A quadcopter's battery case slides into the body from behind and is pulled out by its tail. This is its upper half. Datum: craft centre, y rearward, z above ground.
- Tray: joins permanently at z 11.6; has 1.7 mm holes, 3 mm deep, at (±9.8, −11.5) and (±9.8, 58).
- Tunnel: 31.2 × 11.9 mm at y −16, growing 0.6° a side to y 63, centred at z 11.6. A step fills its front corner at +x, 3 × 7.3 mm.
- Cell: 28 × 52 mm, centre y 19, top at z 15.8.
- Socket: 12 × 6 × 6 mm, mouth at y −15.9, with a flange 14 × 1 × 7.6 mm starting at y −14.9. Plugging in pushes it rearward with 50 N, half on each case half.
- Latch tongue of the tray: ends at y 71, top at z 7.3. A thumb must not lift its end over 3.2 mm.
- Fingers need a grip behind y 63, up to about z 36.
- 60,000 a year.

Mass counts in a flying battery, so the lid is a thin ABS moulding with 0.9 mm walls, drawn upward and welded to a tray of the same plastic. Four 1.65 mm pegs place it before welding. Two flat rims would melt unevenly in an ultrasonic weld and hold poorly. The tray's is flat, so the lid's has a pointed ridge along the middle of the wall, 0.3 mm high and 0.4 mm wide at its foot, which melts first. Only the socket interrupts it.

The tail rises into a hollow grip, about 27 mm wide and up to z 35.3. A web hangs down inside it to z 10.5 and meets the latch after 3.2 mm, before it is overbent.

The socket's push goes into a rib behind the flange, 12 mm wide and 0.9 mm thick. With 25 N acting up to 1.55 mm from its root, the stress is 25 × 1.55 / 1.62 = 24 MPa. The front wall takes the pull.

The tunnel widens toward its mouth, so the case does too, and small pads at nose and tail take up the height that is left. The front corner at +x is notched around the tunnel's step. The ceiling leaves 0.6 mm over the cell.

The model, in FreeCAD:

```python
"""Battery lid."""

import FreeCAD as App
import Part
from FreeCAD import Vector
from math import atan2, cos, radians, tan

DRAFT = 1.0
PEG_D = 2.0
ROOT = 0.3
TAIL_Y = 63
BAY_Z, BAY_FRONT, BAY_W, BAY_H, BAY_DRAFT = 11.6, -16, 31.2, 11.9, 0.6
KEY_W, KEY_LENGTH = 3, 7.3  # a step in one corner of the tunnel stops an upturned battery 3 mm short of the blades
CASE_WALL, CASE_COVE, CASE_PLAY, NOSE_PLAY = 0.9, 0.5, 0.25, 0.1
GRIP_W, GRIP_END, GRIP_TOP = 27.6, 78, 35.3
LATCH_T = 1.35
LATCH_END = 71
LATCH_STROKE = 3.2
SOCKET_SIZE = (12, 6, 6)
SOCKET_FLANGE_T, SOCKET_PLAY, SOCKET_LEAD = 1, 0.1, 0.2  # the socket's flange lies between the case's front wall and a rib of each half
WELD_H, WELD_W, WELD_TIP = 0.3, 0.4, 0.05  # the ridge on the rim: its height, and its width at foot and tip


def lean(height, draft=DRAFT):
    return abs(height) * tan(radians(draft))


def about_y(half):
    """A whole outline from its right half."""
    return [*half, *((-x, y, r) for x, y, r in reversed(half))]


def oblong(x0, x1, y0, y1, r=0):
    return [(x0, y0, r), (x1, y0, r), (x1, y1, r), (x0, y1, r)]


def outline(corners, z, inset=0):
    """The wire through counter-clockwise corners (x, y, radius), set in by inset, at height z."""
    points = [Vector(x, y, z) for x, y, _ in corners]
    ends, edges = [], []
    for k, (_, _, r) in enumerate(corners):
        here = points[k]
        a = (here - points[k - 1]).normalize()
        b = (points[(k + 1) % len(points)] - here).normalize()
        turn, inward = atan2(a.cross(b).z, a.dot(b)), Vector(-a.y - b.y, a.x + b.x, 0).normalize()
        here, side = here + inward * (inset / cos(turn / 2)), 1 if turn > 0 else -1
        r = max(r - side * inset, 0.2) if r else 0
        run = r * tan(abs(turn) / 2)
        ends.append((here - a * run, here + inward * (side * r * (1 / cos(turn / 2) - 1)), here + b * run, r))
    for k, (start, middle, end, r) in enumerate(ends):
        edges.append(Part.LineSegment(ends[k - 1][2], start).toShape())
        if r:
            edges.append(Part.Arc(start, middle, end).toShape())
    return Part.Wire(edges)


def stack(corners, *levels):
    """A solid through one outline at several levels (z, inset): drafted walls and their chamfers."""
    return Part.makeLoft([outline(corners, *level) for level in levels], True, True)


def drafted(corners, z0, z1, inset=0, draft=DRAFT):
    """A prism that narrows from z0 toward z1."""
    return stack(corners, (z0, inset), (z1, inset + lean(z1 - z0, draft)))


def peg(d, z0, z1, at=(0, 0), draft=DRAFT):
    """A boss or a core pin, d across at z0, that narrows down toward z1."""
    return Part.makeCone(d / 2, d / 2 - lean(z1 - z0, draft), z0 - z1, Vector(*at, z0), Vector(0, 0, -1))


def edges_at(part, z):
    """The edges that lie at height z."""
    return [e for e in part.Edges if all(abs(v.Z - z) < 0.01 for v in e.Vertexes)]


def both_sides(shape):
    return [shape, shape.mirror(Vector(0, 0, 0), Vector(1, 0, 0))]


def bay_half(y):
    """Half the width and half the height of the battery tunnel at y."""
    return BAY_W / 2 + lean(y - BAY_FRONT, BAY_DRAFT), BAY_H / 2 + lean(y - BAY_FRONT, BAY_DRAFT)


CASE_FRONT, CASE_H = BAY_FRONT + 0.03, BAY_H - 2 * CASE_PLAY
CASE = about_y([(BAY_W / 2 - CASE_PLAY, CASE_FRONT, 1.5), (bay_half(TAIL_Y)[0] - CASE_PLAY, TAIL_Y + 2, 1), (GRIP_W / 2, TAIL_Y + 4.5, 1), (GRIP_W / 2, GRIP_END, 3)])
KEY_X, KEY_Y = BAY_W / 2 - KEY_W - CASE_PLAY, BAY_FRONT + KEY_LENGTH + CASE_PLAY
CASE[:1] = [(KEY_X, CASE_FRONT, 1.5), (KEY_X, KEY_Y, ROOT), (bay_half(KEY_Y)[0] - CASE_PLAY, KEY_Y, 1)]  # the notch for the tunnel's key
SOCKET_MOUTH = CASE_FRONT + 0.05
SOCKET_FLANGE_Y = SOCKET_MOUTH + CASE_WALL + SOCKET_PLAY
CASE_PEGS = [(x, y) for x in (-9.8, 9.8) for y in (CASE_FRONT + 4.5, TAIL_Y - 5)]


def case_half(way):
    top = BAY_Z + way * CASE_H / 2
    return stack(CASE, (BAY_Z, 0), (top - way * 0.6, 0.1), (top, 0.7))


def socket_rib(way):
    """Stands behind the socket's flange, and takes the push of the blades and of the charging lead's plug."""
    (w, _, h), front = SOCKET_SIZE, SOCKET_FLANGE_Y + SOCKET_FLANGE_T + SOCKET_PLAY
    foot, crest = BAY_Z + way * (CASE_H - CASE_WALL) / 2, BAY_Z + way * (h / 2 + 0.05)
    side = lean(crest - foot)
    return stack(oblong(-w / 2, w / 2, front, front + CASE_WALL), (foot, -side), (crest + way * SOCKET_LEAD, 0), (crest, SOCKET_LEAD))


def case_room(way):
    """The hollow of one half, rounded at its floor and at the foot of its rib."""
    floor = BAY_Z + way * (CASE_H / 2 - CASE_WALL)
    room = stack([(x, y, r if r == ROOT else max(r, CASE_WALL + 0.8)) for x, y, r in CASE], (BAY_Z - way * CASE_WALL, CASE_WALL), (floor, CASE_WALL + 0.1))
    room = room.cut(socket_rib(way))
    return room.makeFillet(CASE_COVE, edges_at(room, floor))


def grip_room():
    corners = about_y([(GRIP_W / 2 - 0.15, TAIL_Y + 0.1, CASE_WALL + 1), (GRIP_W / 2 - 0.15, GRIP_END - 0.15, 2.8)])
    room = stack(corners, (BAY_Z + 3, CASE_WALL), (GRIP_TOP - CASE_WALL, CASE_WALL + 0.25))
    return room.makeFillet(CASE_COVE, edges_at(room, GRIP_TOP - CASE_WALL))


def grip_tower():
    corners = about_y([(GRIP_W / 2 - 0.15, TAIL_Y + 0.1, 1.2), (GRIP_W / 2 - 0.15, GRIP_END - 0.15, 2.8)])
    return stack(corners, (BAY_Z + 3, 0), (GRIP_TOP - 0.5, 0.25), (GRIP_TOP, 0.75))


def socket_notch(way):
    w, _, h = SOCKET_SIZE
    return drafted(oblong(-w / 2 - 0.1, w / 2 + 0.1, CASE_FRONT - 2, CASE_FRONT + 2), BAY_Z - way, BAY_Z + way * (h / 2 + 0.05))


def runners(way):
    """Two pads that steady the case in the tunnel's wider mouth, and two that keep its nose level, so that the socket meets the contact blades at the tunnel's end."""
    y, skin = TAIL_Y - 10, BAY_Z + way * (CASE_H / 2 - 0.3)
    return [*both_sides(drafted(oblong(12.6, 14.4, y, TAIL_Y), skin, BAY_Z + way * (bay_half(y)[1] - CASE_PLAY), draft=20)),
            *both_sides(drafted(oblong(7.4, 11.4, CASE_FRONT + 1, KEY_Y), skin, BAY_Z + way * (BAY_H / 2 - NOSE_PLAY), draft=60))]


def weld_ridge():
    """Runs along the middle of the rim and melts first in the ultrasonic weld. It is drawn as moulded, from just inside the wall."""
    middle, sunk = CASE_WALL / 2, 0.1
    foot = WELD_W / 2 + sunk * (WELD_W - WELD_TIP) / 2 / WELD_H
    outer, inner = (stack(CASE, (BAY_Z + sunk, middle + side * foot), (BAY_Z - WELD_H, middle + side * WELD_TIP / 2)) for side in (-1, 1))
    return outer.cut(inner)


def key_web(way, width):
    """Joins the boss beside the key's notch to the wall, so that no slit is left between them."""
    x, y = CASE_PEGS[2]
    return drafted(oblong(x, KEY_X - CASE_WALL / 2, y - width / 2, y + width / 2), BAY_Z + way * (CASE_H / 2 - CASE_WALL + 0.1), BAY_Z + way * 0.1)


lid = case_half(1).fuse(grip_tower()).removeSplitter()
# the foot of the grip on the case's top
roots = [e for e in edges_at(lid, BAY_Z + CASE_H / 2) if abs(e.CenterOfMass.x) < GRIP_W / 2 and e.CenterOfMass.y > TAIL_Y]
lid = lid.makeFillet(CASE_COVE, roots)
lid = lid.fuse(runners(1)).removeSplitter()
lid = lid.fuse(weld_ridge()).removeSplitter()  # before the socket's notch, which interrupts it
lid = lid.cut([case_room(1), grip_room(), socket_notch(1)]).removeSplitter()

# the web that stops the latch before it is overbent
web = drafted(oblong(-0.7, 0.7, TAIL_Y + 0.75, LATCH_END - 0.5), GRIP_TOP - CASE_WALL / 2, BAY_Z - CASE_H / 2 + LATCH_T + LATCH_STROKE, draft=0.55)
lid = lid.fuse(web).removeSplitter()
# where it meets the grip's front wall and ceiling
roots = [e for e in lid.Edges if e.CenterOfMass.z > BAY_Z + CASE_H and all(abs(v.X) < 0.7 for v in e.Vertexes)]
lid = lid.makeFillet(ROOT, roots)

for at in CASE_PEGS:
    lid = lid.fuse([peg(PEG_D + 0.8, BAY_Z + CASE_H / 2 - CASE_WALL / 2, BAY_Z, at), peg(PEG_D - 0.35, BAY_Z + 0.5, BAY_Z - 2.4, at, 2)])
lid = lid.fuse(key_web(1, PEG_D + 0.6)).removeSplitter()

result = lid
Part.show(result)
```
